Each conveyor leg ends above the floor in an open tube. A plate must close that end and take a levelling foot.

- Leg: 40 × 40 mm steel tube, 3 mm wall, outside corners 6 mm. It is welded to the plate's top face.
- Foot: bought, M16 stem through the centre. A self-locking nut, 24 mm across flats, is welded on top, inside the leg.
- Load: up to 1,000 N upward on the nut, with some feet off the floor.
- Nothing may project beyond the leg's outline, because the legs are wiped down.
- 480 a year.

The plate repeats the leg's outline, 40 mm square with 6 mm corners. The seam then runs flush round the leg and leaves no ledge for dirt. The central hole is 17.5 mm, clear of the M16 stem, and the nut's flats still overlap the plate by more than 3 mm. The load lifts the nut off the plate, so its weld carries all of it. With a 2 mm throat along only two opposite flats, each 13.9 mm long, that is 1,000 / (2 × 13.9 × 2) = 18 MPa.

At 12 mm thick it is hardly stressed. From nut to wall the lever is only 6.5 mm, so 500 × 6.5 = 3,250 N mm acts on (40 − 17.5) × 12² / 6 = 540 mm³, or 6 MPa.

S235 welds readily to the leg. The piece is flat with one plain hole, so the laser cuts it in one pass and no machining follows.

The part in FreeCAD (millimetres):

```python
"""Leg plug."""

import FreeCAD as App
import Part
from FreeCAD import Vector

CLEAR = {4: 4.5, 5: 5.5, 6: 6.6, 8: 9, 10: 11, 12: 13.5, 16: 17.5, 24: 26}  # ISO 273 medium
LEG = 40
LEG_WALL = 3
PLUG_T = 12
width = LEG
height = LEG
t = PLUG_T
corner = 2 * LEG_WALL
holes = [([(0, 0)], CLEAR[16])]

piece = Part.makeBox(width, height, t, Vector(-width / 2, -height / 2, 0))
upright = [e for e in piece.Edges if e.BoundBox.ZLength > t / 2]
piece = piece.makeFillet(corner, upright)
for points, d in holes:
    for x, y in points:
        piece = piece.cut(Part.makeCylinder(d / 2, t + 2, Vector(x, y, -1)))

result = piece
Part.show(result)
```
